About 4 W creeps up from the printer's hot nozzle into an aluminium feeder block, and has to leave through a cooler on the block's front.

Datum: the feeder motor's axis and the block's front face. The face is 42 wide and runs from 11.5 to 21.5 below the axis. Above it, moving feeder parts come to within 0.5 of the same plane. The motor's 5 mm shaft turns and stands 8 out of it.

In front goes a 40 × 40 × 10 fan that blows at the cooler, with holes of 4.2 on 32. Two M3 screws at 15.5 to each side and 15.5 below the axis hold fan, cooler and block to the motor. The block is 16 deep there, and the motor's threads are 4.5 deep. Use a stock screw length.

Quantity: 2,000 a year.

Straight fins on a flat base make a constant section, so this is an extrusion in 6063-T6, sawn to 40 mm, drilled and anodised. The back is flat, because the feeder turns 0.5 mm behind it.

The base is 3 thick and carries heat up from the strip that touches the block. Eight fins, 1.2 thick and 8 high, give 8 × 2 × 8 × 40 = 5,100 mm². At an assumed 30 W/m²K in the fan's air, 4 W warms them by about 26 K.

The fins are not evenly spaced. The middle gap is 7.6, for the turning shaft, which passes through a 7 mm hole. The outer gaps are 5.8, for the long screws. The total depth of 11 suits an M3 × 40: 40 - 10 - 11 - 16 leaves 3 mm in the motor's thread.

The section sits 0.5 above the motor's axis, which brings the fan's lower holes level with the screws.

The part in build123d (millimetres):

```python
"""Heat sink."""

from build123d import *

M3_CLEAR = 3.4
MOTOR_PITCH = 31
FAN_S = 40
FAN_PITCH = 32
SINK_BASE = 3
SINK_T = 11
SINK_SHAFT = 7
FAN_UP = (FAN_PITCH - MOTOR_PITCH) / 2
LOW = (Align.CENTER, Align.CENTER, Align.MIN)
Z = Vector(0, 0, 1)


def rod(start, way, d, length, mode=Mode.ADD):
    with Locations(Plane(start, z_dir=way)):
        Cylinder(d / 2, length, align=LOW, mode=mode)


def bore(start, way, d, length):
    rod(start, way, d, length, Mode.SUBTRACT)


def outline(points, radii=0):
    """A polygon with rounded corners: one radius for all, or one for each."""
    radii = radii if isinstance(radii, (list, tuple)) else [radii] * len(points)
    with BuildSketch() as sketch:
        with BuildLine():
            Polyline(*points, close=True)
        make_face()
        for point, r in zip(points, radii):
            if r:
                fillet(sketch.vertices().sort_by_distance((*point, 0))[0], r)
    face = sketch.sketch.face()
    return face if face.normal_at().Z > 0 else -face


def sink_section():
    """(z, x) of the heat sink's profile; the long screws pass between the outer fins."""
    points = [(0, FAN_S / 2), (0, -FAN_S / 2)]
    for x in (-19.4, -12.4, -8.4, -4.4, 4.4, 8.4, 12.4, 19.4):
        points += [(SINK_BASE, x - 0.6), (SINK_T, x - 0.6), (SINK_T, x + 0.6), (SINK_BASE, x + 0.6)]
    return points[:2] + points[3:-1]


with BuildPart() as sink:
    extrude(Plane.ZX.offset(FAN_UP - FAN_S / 2) * outline(sink_section()), FAN_S)
    bore((0, 0, 0), Z, SINK_SHAFT, SINK_BASE)  # clears the motor's shaft
    for s in (-1, 1):
        bore((s * MOTOR_PITCH / 2, -MOTOR_PITCH / 2, 0), Z, M3_CLEAR, SINK_BASE)

result = sink.part
```
